- Houses the drive that turns a humanoid's left leg about its long axis; this housing turns with the leg.
- Datum: centre of the drive's output face; z up along the axis, x to the robot's left, y back.
- Hip part above: lies on z = 0 and turns against this one.
- Bearing sleeve, metal, bonded in: 70 across, with a flange 92 across and 4.5 thick from z = -84.1 up. It touches its bore over 15 mm near the flange and 7 mm at the top.
- Thigh and gear case below: six M5 screws on a 110 circle, entering at z = -84.1.
- Motor: 42 across, upright at x = -70.5.
- Front cover: inside faces at x = ±48; tapping screws at y = -42, z = -20 and -62.
- Circuit board: 46 square, 33 behind the axis, centred at z = -41, screws at x = ±19.
- Torque 160 N m at peak. The hip's pitch and roll drives, each with 160 N m at peak, bend the joint as well, and it carries up to 75 kg. Indoors; 5 a year.

The sleeve keeps the bearings true, so the housing only has to hold the sleeve and pass its torque, bending and weight on. Over 22 mm of bonded length at 35 mm radius, 160 N m shears the epoxy with about 0.9 MPa, without counting the flange. Printed PA12 is strong enough for that, and it forms the board's bay and the cover's bosses in the same piece.

The body is a drum, 100 across. Two wide grooves in the bore thin its wall to 6 mm where the sleeve doesn't touch. Six outside ribs hold M5 inserts on the 110 circle, where each screw sees 160 / (6 x 0.055) = 485 N sideways. Both hip drives at peak bend the joint with 160 x √2 = 226 N m, which pulls the worst screw with 226 / (3 x 0.055) = 1370 N. Round an insert 6 across and 10 long that is 7 MPa of shear, and PA12 bears over 20.

The drum stops 1 mm below the turning hip part. A scallop clears the motor by 1 mm. Four bosses at the front corners reach x = ±48 and take the cover's screws. Printed upright, the bore stays round.

CAD program (FreeCAD, mm):

```python
"""Thigh drum left."""

import math
import FreeCAD as App
import Part
from FreeCAD import Vector

BEARINGS = {"6810": (50, 65, 7)}  # ISO 15
INSERT_LENGTH = {3: 6, 4: 8, 5: 10}
TIP_ROOM = 2        # free depth behind an insert
PRINT_PLAY = 0.3    # on the diameter, between the bearing sleeve and its printed bore; epoxy fills it
RIB_ANGLES = (30, 90, 150, 210, 270, 330)
SIDE_GAP = 1        # between turning and standing faces
MAGNET_LENGTH = 6
BOARD_SIDE, BOARD_THICKNESS = 46, 1.6
BOARD_HOLES = [(-19, 0), (19, 0)]
BOARD_SENSOR_Y = -19
HOOD_FOOT = 3


class Drive:
    """Sizes that follow from those of a drive class."""

    def __init_subclass__(d):
        d.offset = d.module * (d.pinion_teeth + d.wheel_teeth) / 2
        d.gear_z = d.idler_boss + SIDE_GAP / 2
        d.floor_z = d.gear_z + d.gear_width + SIDE_GAP / 2
        d.ring_z = d.floor_z + d.floor
        d.drum_z = d.ring_z + d.ring_width
        d.hub_d, d.seat_d, d.seat_width = BEARINGS[d.output_bearing]
        d.sleeve_d = d.seat_d + 5
        d.flange_z = math.ceil(d.drum_z) + SIDE_GAP
        d.bearing_z = d.flange_z + d.flange + SIDE_GAP
        d.magnet_z = d.bearing_z + d.seat_width + 3
        d.board_z = d.magnet_z + MAGNET_LENGTH / 2 - BOARD_SENSOR_Y


class Large(Drive):
    length, drum_d, rib_circle, rib_d, bolt, bolt_length = 124, 100, 110, 12, 5, 50
    idler_boss, floor = 8, 9
    module, pinion_teeth, wheel_teeth, gear_width = 1.5, 30, 64, 6
    ring_width = 15.88
    flange = 9
    register_d, sleeve_flange, sleeve_window = 92, 4.5, 34
    output_bearing = "6810"
    board_r = 33
    motor_d = 42


THIGH_CAP_HALF = 51
PANEL_WALL = 3
X, Y, Z = Vector(1, 0, 0), Vector(0, 1, 0), Vector(0, 0, 1)


def polar(radius, angle, centre=Vector(0, 0, 0)):
    return centre + Vector(radius * math.cos(math.radians(angle)), radius * math.sin(math.radians(angle)), 0)


def grid(us, vs):
    return [(u, v) for u in us for v in vs]


def both(value):
    return -value, value


def arc(points):
    return Part.Arc(*points).toShape()


def line(a, b):
    return Part.LineSegment(a, b).toShape()


def placed(shape, place):
    return shape.transformed(place.toMatrix())


def block(x, y, z, radius=0, way=Z):
    """A box over three spans; a radius rounds its edges along the given way."""
    box = Part.makeBox(x[1] - x[0], y[1] - y[0], z[1] - z[0], Vector(x[0], y[0], z[0]))
    if not radius:
        return box
    edges = [e for e in box.Edges if abs(e.tangentAt(e.FirstParameter).dot(way)) > 0.99]
    return box.makeFillet(radius, edges)


def hole_tool(*steps):
    """A stepped hole: (diameter, from z, to z) in rising order."""
    parts = [Part.makeCylinder(d / 2, high - low, Vector(0, 0, low)) for d, low, high in steps]
    return parts[0].multiFuse(parts[1:]) if len(parts) > 1 else parts[0]


def rib_spots(d):
    return [polar(d.rib_circle / 2, angle) for angle in RIB_ANGLES]


def board_place(d, angle):
    """The joint board lies in a bay of the housing, its sensor over the ring magnet."""
    turn = App.Placement(Vector(0, 0, 0), App.Rotation(Z, angle))
    # board x, y, z along drive y, z, x
    return turn * App.Placement(Vector(d.board_r, 0, d.board_z), App.Rotation(Vector(1, 1, 1), 120))


def ribbed_circle(d):
    radius, fillet = d.drum_d / 2, 4
    # direction of a rib's flank normal, and of its fillet's centre, from the rib's middle
    tilt = math.degrees(math.acos(d.rib_d / 2 / (d.rib_circle / 2 - radius + d.rib_d)))
    flank = d.rib_d / 2 + d.rib_circle / 2 * math.cos(math.radians(tilt))
    turn = tilt - math.degrees(math.acos((flank + fillet) / (radius + fillet)))
    edges = []
    for spot, angle in zip(rib_spots(d), RIB_ANGLES):
        low, high = [[polar(fillet, 180 + angle + side * t, polar(radius + fillet, angle + side * turn))
                      for t in (turn, (turn + tilt) / 2, tilt)] for side in (-1, 1)]
        tip = [polar(d.rib_d / 2, angle + t, spot) for t in (-tilt, 0, tilt)]
        edges += [arc(low), line(low[2], tip[0]), arc(tip), line(tip[2], high[2]), arc(high[::-1]),
                  arc([polar(radius, angle + t) for t in (turn, 30, 60 - turn)])]
    return Part.Face(Part.Wire(edges))


def board_bay():
    """Room for a joint board: open above it, and a well for its underside between two screw seats."""
    half = BOARD_SIDE / 2 + 0.5
    bay = block(both(half), both(half), (-3, 45), 2)
    for x, y in BOARD_HOLES:
        bay = bay.cut(block(sorted((0.84 * x, 1.5 * x)), (y - 3.2, y + 3.2), (-3, 0), 3))
    return bay


def drum(d):
    body = ribbed_circle(d).extrude(Vector(0, 0, d.length - SIDE_GAP - d.drum_z))
    return body.translated(Vector(0, 0, d.drum_z))


def drum_room(d):
    """What a drive takes out of the link that houses it."""
    back, seat_end = d.drum_z + d.sleeve_flange, d.length - d.seat_width
    room = hole_tool((d.register_d + PRINT_PLAY, d.drum_z, back), (d.sleeve_d + PRINT_PLAY, back, d.length))
    parts = []
    for low, high in ((d.bearing_z + d.seat_width + 3, d.board_z - 4), (d.board_z + 4, seat_end - 4)):  # either side of a rib
        disc = Part.makeCylinder((d.drum_d - 12) / 2, high - low, Vector(0, 0, low))
        parts.append(disc.makeFillet(3, [e for e in disc.Edges if isinstance(e.Curve, Part.Circle)]))
    parts.append(Part.makeCylinder(d.motor_d / 2 + SIDE_GAP, d.length - d.drum_z, Vector(d.offset, 0, d.drum_z)))
    return room.multiFuse(parts)


def board_pilot_holes():
    """For the screws through the feet of a board's cover and the board."""
    size, length, grip = 2.2, 9.5, BOARD_THICKNESS + HOOD_FOOT
    tool = hole_tool((round(0.8 * size, 1), -length - 1, -grip))
    return [tool.translated(Vector(x, y, grip)) for x, y in BOARD_HOLES]


def insert_holes(d):
    """For the screws through cover, gear case and ring into the housing."""
    floor = d.drum_z + INSERT_LENGTH[d.bolt]
    tool = hole_tool((d.bolt + 1, d.drum_z, floor), (d.bolt + 0.4, floor, max(floor, d.bolt_length) + TIP_ROOM))
    return [tool.translated(spot) for spot in rib_spots(d)]


def house_drive(link, d, at, board_angle):
    """Cuts a drive's bore, inserts and board bay into the link being built."""
    board = at * board_place(d, board_angle)
    link = link.cut(placed(drum_room(d), at))
    link = link.cut(placed(board_bay(), board))
    window = block(both(d.sleeve_window / 2 - 2), both(BOARD_SIDE / 2 + 0.5), (-10, 0))
    link = link.cut(placed(window, board))
    for hole in board_pilot_holes():
        link = link.cut(placed(hole, board))
    for hole in insert_holes(d):
        link = link.cut(placed(hole, at))
    return link


THIGH_DRIVE = App.Placement(Vector(0, 0, -Large.length), App.Rotation(Z, 180))
BOARD_ANGLE = {"thigh yaw": -90}
THIGH_CAP_SPOTS = grid([-42], (-20, -62))


def thigh_cap_pilot_holes():
    size, length, grip = 2.9, 13, 3
    return [Part.makeCylinder(round(0.8 * size, 1) / 2, length + 1 - grip,
                              Vector(side * (THIGH_CAP_HALF - grip), y, z), X * -side)
            for side in (1, -1) for y, z in THIGH_CAP_SPOTS]


def make_thigh_drum():
    inside = THIGH_CAP_HALF - PANEL_WALL
    housing = placed(drum(Large), THIGH_DRIVE)
    for y, z in THIGH_CAP_SPOTS:
        housing = housing.fuse(block(both(inside), (y - 5, -20), (z - 5, z + 5), 2, X))
    housing = housing.removeSplitter()
    housing = house_drive(housing, Large, THIGH_DRIVE, BOARD_ANGLE["thigh yaw"])
    for hole in thigh_cap_pilot_holes():
        housing = housing.cut(hole)
    return housing.removeSplitter()


result = make_thigh_drum()
Part.show(result)
```
